In an ROV thruster the propeller's rotor turns in silty fresh or sea water on a fixed pin, and that pin is this part. It is held in the end of an acetal cup, in a blind hole of 5 mm diameter and 7 mm depth. The rotor carries a flanged PEEK bush with a 6 mm bore, 6 mm long in all, with a 12 mm flange toward the cup. When the flange touches, it must stand 1.5 mm from the cup's end. Going ahead, the rotor pushes on the pin with 15 N at 4,500 rpm, and water is the only lubricant. Each vehicle has two, so 1,200 are needed a year.

PEEK in water wants a smooth, hard partner that doesn't rust. The pin is turned from 316 stainless steel in one piece, which meets two of the three: it can be turned smooth and doesn't rust, but at about 200 HV it isn't hard, and silt will score it in time. So the turned pins must also be carburised at low temperature, which gives 316 a skin of about 1,000 HV and leaves it stainless and, within a few microns, to size.

The journal is 5.96 mm, which leaves a film of water in the bush. At 6.5 mm it is just longer than the bush. A 12 x 1.5 mm collar takes the thrust, so the bush never rubs on the acetal. Between the 0.3 mm chamfer of the bush's bore and the collar's own 0.2 mm chamfer they touch over 71 mm², which gives 15 / 71 = 0.21 MPa. At a mean speed of 2.15 m/s that makes 0.45 MPa m/s, a modest duty for wet PEEK.

The stem is 5.06 mm across and 6.5 mm long. It presses into the 5 mm hole, and a knurl gives it grip in the plastic. It ends 0.5 mm short of the hole's floor, so the collar always seats first.

The part in FreeCAD (millimetres):

```python
"""Journal pin. Its knurled stem is pressed into the barrier, which is the acetal cup. The rotor runs on its journal, and its collar takes the thrust ahead.

The cup's end lies at z = 29.5, and +z points to the rotor. The knurl isn't drawn: the stem is a plain cylinder of the size over its ridges.
"""

import FreeCAD as App
import Part
from FreeCAD import Vector

BARRIER_END = 29.5
STEM_D = 5
STEM_L = 6.5
THRUST_D = 12
THRUST_T = 1.5
JOURNAL_D = 6


def half_section(*corners):
    """Half the section of a turned piece, through corners (diameter, z) or (diameter, z, chamfer)."""
    spots, points = [Vector(c[0] / 2, 0, c[1]) for c in corners], []
    for k, (corner, spot) in enumerate(zip(corners, spots)):
        beside = (spots[k - 1], spots[(k + 1) % len(spots)])
        points += [spot + (b - spot).normalize() * corner[2] for b in beside] if len(corner) > 2 else [spot]
    return Part.Face(Part.makePolygon(points + points[:1]))


stem, journal, face = STEM_D + 0.06, JOURNAL_D - 0.04, BARRIER_END + THRUST_T
pin = half_section((0, BARRIER_END - STEM_L), (stem, BARRIER_END - STEM_L, 0.5), (stem, BARRIER_END), (THRUST_D, BARRIER_END, 0.2),
                   (THRUST_D, face, 0.2), (journal, face), (journal, face + 6.5, 0.5), (0, face + 6.5)).revolve(Vector(0, 0, 0), Vector(0, 0, 1), 360)

result = pin
Part.show(result)
```
